A clean bench needs a chamber that takes 1100 m³/h at up to 320 Pa from two blowers below and sends it forward through a fine filter; 300 a year. From the centreline, deck top and worktop's rear edge, it fits between side sheets 1197.6 mm apart, meets the canopy 710 to 854 mm up and a removable rear panel 216 mm back, whose 16 mm gasket is centred 12 mm from top and bottom; blower outlets of 228 x 98 mm, in foam rings, lie 265 mm to each side and 135 mm back. The 1130 x 690 mm filter enters from the rear, and its gasket, 1094 x 654 mm inside, seals on the front wall 377.5 mm up, round a diffuser with slots over 1048 x 602 mm and screws on 1078 x 637 mm; the worktop, 45 mm up, may carry a half-litre spill.

The chamber has to hold 320 Pa and give the filter gasket a flat seat. One sheet of 1.21 mm DC01 steel is laser cut and folded four times into floor, front wall, roof and two rear lips. Its ends are left open, and the side sheets are welded over them before powder coating.

The front window is 1062 x 625 mm. It clears the diffuser's slots by 7 mm at each side, yet stays inside the screws. The screws in turn lie inside the filter gasket, so a leak past one carries only filtered air. The window begins 20 mm above the worktop, out of reach of the spill.

The 20 mm lips back the full width of the panel gasket and leave 814 mm for the 690 mm filter to pass. The floor openings match the blower outlets, which leaves metal round them for the foam rings to press on. Smaller holes take bolts, cable glands, a pressure sensor and a test plug.

The model, in CadQuery:

```python
"""Plenum. x runs from the centreline, y back from the worktop's front edge, z up from the floor;
the worktop's rear edge is at y = 600 and the deck top at z = 725."""

import cadquery as cq

T = 1.21
LIP = 20
WIDTH = 1200
HOOD_W = WIDTH - 2 * T
WALL_Y = 600
BACK_Y = 816
DECK_Z = 725
TOP_Z = 770
SOFFIT_Z = 1435
ROOF_Z = 1579
FOAM_W = 16
GRIP_X = 340
SCREW_IN = LIP - FOAM_W / 2
BLOWER_XS, BLOWER_Y, OUTLET = (-265, 265), 735, (228, 98)
HEPA_W = 1130
HEPA_Z = (TOP_Z + SOFFIT_Z) / 2
SPILL_LIP = 20
WINDOW_W, WINDOW_H = 1062, SOFFIT_Z - TOP_Z - 2 * SPILL_LIP
RISER_Y = 780
CLINCH_HOLE = {3: 4.2, 4: 5.4, 6: 8.7}
CLEAR = {3: 3.4, 4: 5, 6: 7}
GLAND_HOLE = 16.4

DEPTH, HEIGHT = BACK_Y - WALL_Y, ROOF_Z - DECK_Z
MID_Y, MID_Z = (WALL_Y + BACK_Y) / 2, (DECK_Z + ROOF_Z) / 2
BACK_RIM = (WIDTH - 2 * SCREW_IN, HEIGHT - 2 * SCREW_IN)
BACK_PINS = [(x, BACK_RIM[1] / 2) for x in (-GRIP_X, GRIP_X)]
HOOD_BOLTS = [(x, y) for y, xs in ((650, (-505, -230, 230, 505)), (775, (-505, 0, 505))) for x in xs]
DIFFUSER_RIM = (WINDOW_W + 16, WINDOW_H + 12)
FLOOR_GLAND, WALL_GLAND = (HEPA_W / 2 + 12, RISER_Y), (465, 1515)  # the cable keeps out of the filter's way
SENSOR_AT, TEST_PORT = (520, 1515), (0, BLOWER_Y)  # both open to the plenum

# sheet planes
deck = cq.Workplane("XY", origin=(0, 0, DECK_Z))
roof = cq.Workplane("XY", origin=(0, 0, ROOF_Z))
wall = cq.Workplane("XZ", origin=(0, WALL_Y, 0))
diffuser = cq.Workplane("XZ", origin=(0, WALL_Y, HEPA_Z))
back = cq.Workplane("XZ", origin=(0, BACK_Y, MID_Z))


def pierce(places, d):
    """Cutters for round holes through the sheet."""
    return places.circle(d / 2).extrude(4, both=True)


# folded sheet, open at the back between the two lips
inside = (
    cq.Workplane("XY", origin=(0, MID_Y, MID_Z))
    .box(HOOD_W, DEPTH - 2 * T, HEIGHT - 2 * T)
    .edges("|X")
    .fillet(T)
)
plenum = (
    cq.Workplane("XY", origin=(0, MID_Y, MID_Z))
    .box(HOOD_W, DEPTH, HEIGHT)
    .edges("|X")
    .fillet(2 * T)
    .cut(inside)
    .cut(back.rect(WIDTH, HEIGHT - 2 * LIP).extrude(4, both=True))
)

# diffuser window and blower outlets
window = diffuser.rect(WINDOW_W, WINDOW_H).extrude(-T).edges("|Y").fillet(2)
outlets = deck.pushPoints([(x, BLOWER_Y) for x in BLOWER_XS]).rect(*OUTLET).extrude(4, both=True)
plenum = plenum.cut(window).cut(outlets)

# glands, sensor, test port, pins and bolts
plenum = (
    plenum.cut(pierce(deck.pushPoints([FLOOR_GLAND]), GLAND_HOLE))
    .cut(pierce(wall.pushPoints([WALL_GLAND, SENSOR_AT]), GLAND_HOLE))
    .cut(pierce(roof.pushPoints([TEST_PORT]), 16))
    .cut(pierce(back.pushPoints(BACK_PINS), 4))
    .cut(pierce(deck.pushPoints(HOOD_BOLTS), CLEAR[6]))
)

# clinch nuts round the diffuser and along the back lips
plenum = (
    plenum.cut(pierce(diffuser.rarray(DIFFUSER_RIM[0] / 4, DIFFUSER_RIM[1], 5, 2), CLINCH_HOLE[3]))
    .cut(pierce(diffuser.pushPoints([(-DIFFUSER_RIM[0] / 2, 0), (DIFFUSER_RIM[0] / 2, 0)]), CLINCH_HOLE[3]))
    .cut(pierce(back.rarray(BACK_RIM[0] / 8, BACK_RIM[1], 9, 2), CLINCH_HOLE[4]))
)

result = plenum
```
